- The fixed core of a hanging outrunner motor: it holds the stator and both bearings. Yearly need: 480.
- Datum: z = 0 on the motor's axis, 13 mm below the mounting face; z points up.
- Mount above: 2 mm roof with a 19 mm centring hole, and four M3 screws on a 30 mm circle at 45°.
- Stator: 19 mm bore, from z = −10 to 4; windings and their links reach z = 7.5.
- Bearings: 6 × 15 × 5 mm, lower faces at z = −14 and 6.5. The shaft pushes up on the lower one.
- The bell's ring turns outside the stator, 52.6 mm inside, up to z = 6.
- Cooling air and three phase leads come down through the mount's four curved slots: 8 mm wide, 18.5 mm radius, 32° between end centres, at 0, 90, 180 and 270°.
- Loads: 55 N upward, 1.38 N·m on the stator. Warm and damp.

Stator and bearings must share one axis, so one turned part holds them all. The stator seat and lower bearing seat are cut in a single chucking. Aluminium 6061 carries the stator's heat up into the mount.

A tube, 18.96 mm outside, slides into the stator and is bonded there. The bond sees only 1,380 / 9.5 / (π × 19 × 14) = 0.17 MPa. A 1 mm shoulder at z = 4 sets the stator's height.

The bearing seats are 14.994 mm, a light press on the outer rings. The lower seat ends in a land above the bearing, so thrust pushes the bearing home instead of out. The bearings' centres are 20.5 mm apart.

The top is a 49 mm disc, 4 mm thick. Its underside at z = 9 clears the winding links by 1.5 mm. Four slots match the mount's, and the M3 threads lie between them. A 1.5 mm pilot centres the base in the mount.

CAD program (OpenSCAD, mm):

```openscad
// Motor base.

$fn = 180;
eps = 0.01;

CUP_ROOF = 13;
MOTOR_SCREW_R = 15;
MOTOR_SCREW_D = 3;
// air and phase leads
VENT_R = 18.5;
VENT_W = 8;
VENT_ARC = 32;
BASE_D = 49;
BASE_LOW = 9;
TUBE_D = 19;
TUBE_END = -14;
PILOT_H = 1.5;
BEARING_D = 15;
BEARING_W = 5;
BEARING_Z = [TUBE_END, 6.5];
SEAT_FIT = 0.006;
STACK = 14;
STACK_LOW = -10;

TUBE_R = TUBE_D / 2 - 0.02;
SEAT_R = (BEARING_D - SEAT_FIT) / 2;
SEAT_LAND = BEARING_D / 2 - 1;

// (radius, z) corners
BASE_BELOW = [
    [TUBE_R - 0.3, TUBE_END],
    [TUBE_R, TUBE_END + 0.3],
    [TUBE_R, STACK_LOW + STACK],
    [TUBE_R + 1, STACK_LOW + STACK],
    [TUBE_R + 1, BASE_LOW],
    [BASE_D / 2, BASE_LOW],
    [BASE_D / 2, CUP_ROOF]
];
BASE_ABOVE = [
    [TUBE_R, CUP_ROOF],
    [TUBE_R, CUP_ROOF + PILOT_H - 0.3],
    [TUBE_R - 0.3, CUP_ROOF + PILOT_H]
];
UPPER_SEAT = [
    [SEAT_R + 0.3, CUP_ROOF + PILOT_H],
    [SEAT_R, CUP_ROOF + PILOT_H - 0.3],
    [SEAT_R, BEARING_Z[1]],
    [SEAT_LAND, BEARING_Z[1]]
];
LOWER_SEAT = [
    [SEAT_LAND, TUBE_END + BEARING_W],
    [SEAT_R, TUBE_END + BEARING_W],
    [SEAT_R, TUBE_END + 0.3],
    [SEAT_R + 0.3, TUBE_END]
];

function polar(radius, angle, centre = [0, 0]) =
    centre + radius * [cos(angle), sin(angle)];

// One arc slot with round ends, centred on +x.
module vent_outline() {
    half = VENT_ARC / 2;
    r = VENT_W / 2;
    steps = 16;
    cap_steps = 48;
    polygon([
        for (i = [0 : steps])
            polar(VENT_R + r, -half + VENT_ARC * i / steps),
        for (i = [1 : cap_steps - 1])
            polar(r, half + 180 * i / cap_steps, polar(VENT_R, half)),
        for (i = [0 : steps])
            polar(VENT_R - r, half - VENT_ARC * i / steps),
        for (i = [1 : cap_steps - 1])
            polar(r, 180 - half + 180 * i / cap_steps, polar(VENT_R, -half))
    ]);
}

module base() {
    difference() {
        rotate_extrude()
            polygon(concat(BASE_BELOW, BASE_ABOVE, UPPER_SEAT, LOWER_SEAT));

        translate([0, 0, BASE_LOW - eps])
            linear_extrude(CUP_ROOF - BASE_LOW + 2 * eps)
                for (angle = [0, 90, 180, 270])
                    rotate(angle) vent_outline();

        for (angle = [45, 135, 225, 315])
            rotate(angle)
                translate([MOTOR_SCREW_R, 0, BASE_LOW - eps])
                    cylinder(d = MOTOR_SCREW_D, h = CUP_ROOF - BASE_LOW + 2 * eps);
    }
}

base();
```
